Background: the load deck of a delivery robot stands on posts above the chassis. A narrow slit is left open between deck and chassis.

Heights are from the post's foot.

- Foot: on a flat aluminium bracket, with an M8 screw from below.
- Top: under the deck frame at 65.5 mm, with an M8 screw from above.
- A plastic cover 3 mm thick has its underside at 29 mm. The post passes through it and must hold it up at that height.
- Above the cover the post should look slim.
- Load: 1000 N down, with 6 N m of bending.
- Indoors, visible through the slit.
- Four per robot, so 2000 a year.

One turned piece of aluminium 6061 bar can carry the deck and hold the cover at once. It is 25 mm in diameter up to 29 mm, where a step takes the cover, and 20 mm above that, where it passes through the cover and shows in the slit.

Each end has an M8 thread 16 mm deep, two diameters, which suits aluminium. With their drill points the two holes leave about 25 mm solid between them, so they can't meet.

The load is light for this section. At the upper thread, 6 N m gives 8 MPa and 1000 N another 4 MPa. The diameter is set by the thread and by a firm seat under the deck, not by strength. The top edge is broken by 0.5 mm so that the cover drops over it. Indoors the bare metal needs no coating.

The part in FreeCAD (millimetres):

```python
"""Rear post."""

import math
import FreeCAD as App
import Part
from FreeCAD import Vector

SHOULDER_TOP = 218
WELL_D = 2
WELL_Z = SHOULDER_TOP - WELL_D
FORMED_T = 3
RIM_TOP = 278
POST_D, POST_NECK_D = 25, 20
DECK_PLATE_T = 1.5
DECK_PLATE_Z = RIM_TOP - FORMED_T - DECK_PLATE_T
DECK_TUBE = (40, 20, 1.5)
DECK_TUBE_Z = DECK_PLATE_Z - DECK_TUBE[1]
POST_PAD = (46, 40, 4)  # a plate welded under the deck frame; the post's top bears on it
POST_TOP = DECK_TUBE_Z - POST_PAD[2]
STAND_TOP = 184  # top of the bracket under the post's foot; this and the other heights here are from the floor
PITCH = {3: 0.5, 4: 0.7, 5: 0.8, 6: 1, 8: 1.25}
TAP_DRILL = {3: 2.5, 4: 3.3, 5: 4.2, 6: 5, 8: 6.8}
POST_THREAD = 16


def turned(profile):
    """A solid of revolution about Z, from its (radius, z) corners."""
    points = [Vector(r, 0, z) for r, z in profile]
    face = Part.Face(Part.makePolygon(points + points[:1]))
    return face.revolve(Vector(0, 0, 0), Vector(0, 0, 1), 360)


def drill_depth(d, depth):
    """How deep the tap drill goes at full diameter, for a thread of that depth."""
    return depth + 2.5 * PITCH[d]


def blind_thread(d, depth):
    """The room of a tapped blind hole, down from Z = 0, with its drill point."""
    core, floor = TAP_DRILL[d] / 2, drill_depth(d, depth)
    return turned([(0, 0), (d / 2, 0), (d / 2, -depth), (core, -depth), (core, -floor), (0, -floor - core * math.tan(math.radians(20)))])


def post_profile(foot):
    """The (radius, z) corners of a post whose foot is at this height above the floor; Z = 0 is its foot, and the plastic cover lies on its step."""
    length, step = POST_TOP - foot, WELL_Z - FORMED_T - foot
    return [(0, length), (POST_NECK_D / 2 - 0.5, length), (POST_NECK_D / 2, length - 0.5), (POST_NECK_D / 2, step), (POST_D / 2, step), (POST_D / 2, 0), (0, 0)]


foot = STAND_TOP

post = turned(post_profile(foot))
thread = blind_thread(8, POST_THREAD)
post = post.cut(thread.translated(Vector(0, 0, POST_TOP - foot)))
post = post.cut(thread.rotated(Vector(0, 0, 0), Vector(1, 0, 0), 180))

result = post
Part.show(result)
```
